Last gear of the reduction in a toy robot's foot; it turns the wheel axle. All sizes in mm, heights from the face of the axle's collar.

- Driven by a steel-pinned plastic pinion: 10 teeth, module 0.5, 20°, profile shift +0.3, from height -0.1 to 2.4.
- Centre distance 10.1; the toy's weight closes it by about 0.13.
- Ratio 3 to 1.
- Above the pinion, from height 2.4, sits a wheel 15.7 across on the same centre as the pinion.
- Axle: collar 3.0 across, then a knurled seat 2.3 across and 5.5 long. The gear comes on over a 2.0 end.
- A bush starts at height 6.3.
- Torque: 15 N mm lasting, 49 N mm peak, both ways.
- Runs dry, indoors, and should be quiet.
- 400,000 a year.

A ratio of 3 to a 10-tooth pinion means 30 teeth. The pinion is shifted by +0.3 to strengthen its roots, so this gear takes -0.3 and the pair keeps its standard distance of 10.0 mm. The 10.1 mm given then only adds backlash, which the toy's weight takes up. The teeth are 0.045 mm thinner than standard, so the pair still has play at 9.97 mm.

Acetal runs dry and quietly, and moulds these teeth without finishing. The face is 2.2 mm wide. At the peak a tooth carries 49 / 7.5 = 6.5 N, or about 6.5 / (2.2 x 0.5 x 0.3) = 20 MPa.

A 2.2 mm face alone would grip the axle poorly, so a hub extends the bore to 6.0 mm, 0.3 mm short of the bush. The neighbouring wheel limits its diameter: that wheel comes within 10.1 - 7.85 = 2.25 mm of the axis. A hub of 4.0 to 4.1 mm clears it by 0.2 mm, and by about 0.1 when the axle lifts.

The bore is 2.24 mm, a press of 0.06 on the seat, with a lead-in at the collar's end.

CAD program (build123d, mm):

```python
"""Axle gear."""

import math
from build123d import *

MODULE, GEAR_SHIFT, BACKLASH = 0.5, 0.3, 0.09
WHEEL_TEETH = 30
GEAR_FACE, GEAR_STEP, FIRST_PLANE = 2.2, 2.4, 11.7
AXLE_SEAT = 2.3
COVER_LOW = 13.2
BUSH_LENGTH = 2.4


def turned(profile, at=(0, 0)):
    """A round body about an upright axis at (x, y), from (diameter, z) steps."""
    points = [(0, 0, profile[0][1]), *((d / 2, 0, z) for d, z in profile if d), (0, 0, profile[-1][1])]
    return Pos(*at) * Solid.revolve(Face(Wire.make_polygon(points)), 360, Axis((0, 0, 0), (0, 0, 1)))


def post(at, d, z0, z1, draft=0.6):
    """A boss or core pin, d across at its tip z0 and growing by its draft toward z1."""
    return turned([(d, z0), (d + 2 * abs(z1 - z0) * math.tan(math.radians(draft)), z1)], at)


def polar(radius, angle, about=(0, 0)):
    return about[0] + radius * math.cos(math.radians(angle)), about[1] + radius * math.sin(math.radians(angle))


GEAR_PLANES = [FIRST_PLANE - k * GEAR_STEP for k in range(4)]
HUB_END = COVER_LOW - BUSH_LENGTH - 0.3  # of the axle gear


def teeth_outline(teeth, shift):
    """Involute teeth of 20 degrees, one of them along X."""
    pitch, pressure = MODULE * teeth / 2, math.radians(20)
    base, tip, root = pitch * math.cos(pressure), pitch + MODULE * (1 + shift), pitch - MODULE * (1.25 - shift)
    involute = lambda a: math.tan(a) - a
    thick = MODULE * (math.pi / 2 + 2 * shift * math.tan(pressure)) - BACKLASH / 2
    half = lambda r: math.degrees(thick / pitch / 2 + involute(pressure) - involute(math.acos(min(base / r, 1))))
    start, edges = max(base, root), []
    for k in range(teeth):
        middle = 360 * k / teeth
        for way in (-1, 1):
            edges.append(Edge.make_three_point_arc(*(polar(r, middle + way * half(r)) for r in (start, (start + tip) / 2, tip))))
            edges += [Edge.make_line(polar(root, middle + way * half(root)), polar(start, middle + way * half(start)))] if start > root else []
        edges.append(Edge.make_three_point_arc(*(polar(tip, middle + way * half(tip)) for way in (-1, 0, 1))))
        edges.append(Edge.make_three_point_arc(*(polar(root, middle + a) for a in (half(root), 180 / teeth, 360 / teeth - half(root)))))
    return Face(Wire(edges))


with BuildPart() as gear:
    extrude(teeth_outline(WHEEL_TEETH, -GEAR_SHIFT), GEAR_FACE, dir=(0, 0, 1))
    add(post((0, 0), 4, HUB_END - GEAR_PLANES[3], 0, 0.5))
    add(turned([(AXLE_SEAT + 0.3, 0), (AXLE_SEAT - 0.06, 0.3), (AXLE_SEAT - 0.06, 10)]), mode=Mode.SUBTRACT)

result = gear.part
```
